Design the shelf from which a robot arm fetches its grippers. It holds three of them, 3 kg each, with a round body of 60 mm under a collar of up to 110 mm. The shelf joins a neck that is clamped to the robot's column. Taking the column's axis as datum, the neck ends in a flat face 200 mm out, 100 wide and 50 high, with its corners rounded to 5 mm; at mid-height it offers two M10 screws at ±18 mm, reaching 20 mm past the face, and holes for 6 mm dowels at ±38 mm. The grippers should hang about 330 mm out, where the arm can still fold to them. It stands in a workshop and will be knocked. Forty a year.

Three pockets of 62 mm stand in a row 332 mm out. Their pitch of 117 leaves 7 mm between the largest collars.

The shelf keeps the neck's full 50 mm height, so the two run on without a step. The depth also helps docking: with 40 mm of straight bore, a 60 mm body can lean no more than 2 in 40, about 3°. Except at the joint's face, the upper and lower edges are rounded to 5 mm, which gives the pockets a lead-in.

The load is small. Three grippers put 88 N at 132 mm from the joint, 12 N m. The shelf's own 7 kg, centred 118 mm out from the joint, add 8 N m, and two M10 in 20 mm of thread carry the 20 N m easily. The pressed dowels keep the pockets where the arm expects them after a swap.

Forty a year suits milling from 6061 plate on both faces. The threads and dowel holes are made in a jig, and powder coating takes the knocks.

The part in CadQuery (millimetres):

```python
"""Tray. Shelf for three grippers."""

import math
import cadquery as cq

TRAY_H = 50
TRAY_EDGE_R = 5
TRAY_R, TRAY_NECK, TRAY_BACK, TRAY_TIP_X = 418, (50, -228), (199, -288), 193  # measured from the column's axis
TRAY_SEAM = -200  # where the shelf meets the collar's neck
NECK_SCREW_X = 18
NECK_DOWEL_X = 38
POCKET_D, POCKET_PITCH, POCKET_Y = 62, 117, -332
DOWELS = {3: (10, 6), 4: (10, 6), 5: (12, 6), 6: (16, 8)}  # ISO 2338: length, and how deep it is pressed in
PITCH = {2.5: 0.45, 3: 0.5, 4: 0.7, 5: 0.8, 6: 1, 8: 1.25, 10: 1.5, 12: 1.75}


def bores(across, d, depth):
    """A cutter for a pair of plain holes that go into the shelf from the seam."""
    return (
        cq.Workplane("XZ", origin=(0, TRAY_SEAM, TRAY_H / 2))
        .pushPoints([(across, 0), (-across, 0)])
        .circle(d / 2)
        .extrude(depth)
    )


def tapped(across, m, bite):
    """A cutter for blind tapped holes that take a screw so far."""
    return bores(across, m, math.ceil(2 * (bite + 3.1 * PITCH[m])) / 2)


def dowel_holes(across, d):
    """A cutter for reamed blind holes, for the end that is pressed in."""
    return bores(across, d, DOWELS[d][1] + 1)


def tray_blank():
    """The shelf up to the seam, where its rounded edges run out."""
    tip = (TRAY_TIP_X, -math.sqrt(TRAY_R**2 - TRAY_TIP_X**2))
    return (
        cq.Workplane("XY")
        .moveTo(-TRAY_NECK[0], TRAY_SEAM)
        .lineTo(-TRAY_NECK[0], TRAY_NECK[1])
        .lineTo(-TRAY_BACK[0], TRAY_BACK[1])
        .lineTo(-tip[0], tip[1])
        .threePointArc((0, -TRAY_R), tip)
        .lineTo(*TRAY_BACK)
        .lineTo(*TRAY_NECK)
        .lineTo(TRAY_NECK[0], TRAY_SEAM)
        .close()
        .extrude(TRAY_H)
        .edges("|Z and (not >Y)")
        .fillet(30)
        .faces(">Z")
        .workplane(origin=(0, 0, TRAY_H))
        .pushPoints([(x, POCKET_Y) for x in (-POCKET_PITCH, 0, POCKET_PITCH)])
        .hole(POCKET_D)
        .edges("(not |Z) and (not >Y)")
        .fillet(TRAY_EDGE_R)
    )


result = (
    tray_blank()
    .cut(tapped(NECK_SCREW_X, 10, 20))
    .cut(dowel_holes(NECK_DOWEL_X, 6))
)
```
